The last gear stage of a small hoist starts at a planetary gearbox, whose flange face is the datum. Its 16 mm output shaft has a shoulder at 4 mm, a 5 mm wide key from 5 to 41 mm, and ends at 42.5 mm with an M5 thread for a retaining screw. The pinion drives a 48-tooth wheel of module 2 on a shaft 72 mm away, whose 15 mm wide teeth start at 18 mm. The gearbox's four flange screws stand out to 17 mm, and their heads come within 21.7 mm of the axis. Torque peaks at 56 N m, at about 63 rpm, in grease. 120 a year.

At 72 mm centres, module 2 and 48 teeth on the wheel leave 24 teeth here, 52 mm over the tips. That is too wide to pass between the screw heads, so the teeth start at 18 mm, 1 mm beyond them, and a slimmer 28 mm hub reaches back 14 mm to the shaft's shoulder. A 10 mm hub on the outer side brings the length to 39 mm. It ends 0.5 mm past the shaft, so the screw's washer clamps the pinion and not the shaft.

The long bore uses the whole key: 56 N m / 8 mm = 7 kN on 31 x 2 mm gives 113 MPa.

Each tooth carries 56 / 0.024 = 2.3 kN, roughly 230 MPa at its root. That calls for 16MnCr5, turned, hobbed and case-hardened, with the bore ground afterwards.

The model, in CadQuery:

```python
"""Final pinion.

Z = 0 is its outer end, 43 mm from the gearbox's flange face, and Z points toward the gearbox.
"""

import math
import cadquery as cq

KEYS = {5: (5, 3, 2.3)}  # DIN 6885 by width: height, depth in the shaft, depth in the hub
EDGE = 0.5  # chamfer on turned edges
MODULE, BACKLASH = 2, 0.15
FINAL_PINION = 24
FINAL_W, FINAL_HUB, PLANETARY_SHAFT = 15, 10, 16
HUB_D = 28
LENGTH = FINAL_HUB + FINAL_W + 14
KEY = 5


def polar(radius, angle):
    return (radius * math.cos(math.radians(angle)), radius * math.sin(math.radians(angle)))


def involute(base, radius):
    angle = math.acos(min(base / radius, 1))
    return math.degrees(math.tan(angle) - angle)


def gear_outline(teeth, z):
    """Involute teeth of 20 degrees; one points along +X."""
    pitch = MODULE * teeth / 2
    base, root, tip = pitch * math.cos(math.radians(20)), pitch - 1.25 * MODULE, pitch + MODULE
    half = 90 / teeth - math.degrees(BACKLASH / 2 / pitch) + involute(base, pitch)
    start = max(base, root + 0.4 * MODULE)
    flank = [(r, half - involute(base, r)) for r in (start, (start + pitch) / 2, pitch, (pitch + tip) / 2, tip)]
    foot = min(flank[0][1] + math.degrees(0.2 * MODULE / root), 170 / teeth)

    wire = cq.Workplane("XY", origin=(0, 0, z)).moveTo(*polar(root, -foot))
    for k in range(teeth):
        middle = 360 * k / teeth
        up = [polar(r, middle - angle) for r, angle in flank]
        down = [polar(r, middle + angle) for r, angle in reversed(flank)]
        if k:
            wire = wire.lineTo(*polar(root, middle - foot))
        wire = (
            wire.lineTo(*up[0])
            .threePointArc(up[1], up[2])
            .threePointArc(up[3], up[4])
            .lineTo(*down[0])
            .threePointArc(down[1], down[2])
            .threePointArc(down[3], down[4])
            .lineTo(*polar(root, middle + foot))
        )
    return wire.close()


hub_r, bore_r = HUB_D / 2, PLANETARY_SHAFT / 2
rim_r = MODULE * (FINAL_PINION + 2) / 2
rim_end = FINAL_HUB + FINAL_W

# The half section of the blank, with its outer corners chamfered
blank = (
    cq.Workplane("XZ")
    .polyline([
        (bore_r + EDGE, 0),
        (hub_r - EDGE, 0),
        (hub_r, EDGE),
        (hub_r, FINAL_HUB),
        (rim_r - EDGE, FINAL_HUB),
        (rim_r, FINAL_HUB + EDGE),
        (rim_r, rim_end - EDGE),
        (rim_r - EDGE, rim_end),
        (hub_r, rim_end),
        (hub_r, LENGTH - EDGE),
        (hub_r - EDGE, LENGTH),
        (bore_r + EDGE, LENGTH),
        (bore_r, LENGTH - EDGE),
        (bore_r, EDGE),
    ])
    .close()
    .revolve(360, (0, 0, 0), (0, 1, 0))
)

# Leaves the outline of the teeth standing in the turned rim
gaps = (
    cq.Workplane("XY", origin=(0, 0, FINAL_HUB))
    .circle(rim_r + 1)
    .extrude(FINAL_W)
    .cut(gear_outline(FINAL_PINION, FINAL_HUB).extrude(FINAL_W))
)

# A keyway in the +X side of the bore
keyway = cq.Workplane("XY").box(bore_r + KEYS[KEY][2], KEY, LENGTH, centered=(False, True, False))

result = blank.cut(gaps).cut(keyway)
```
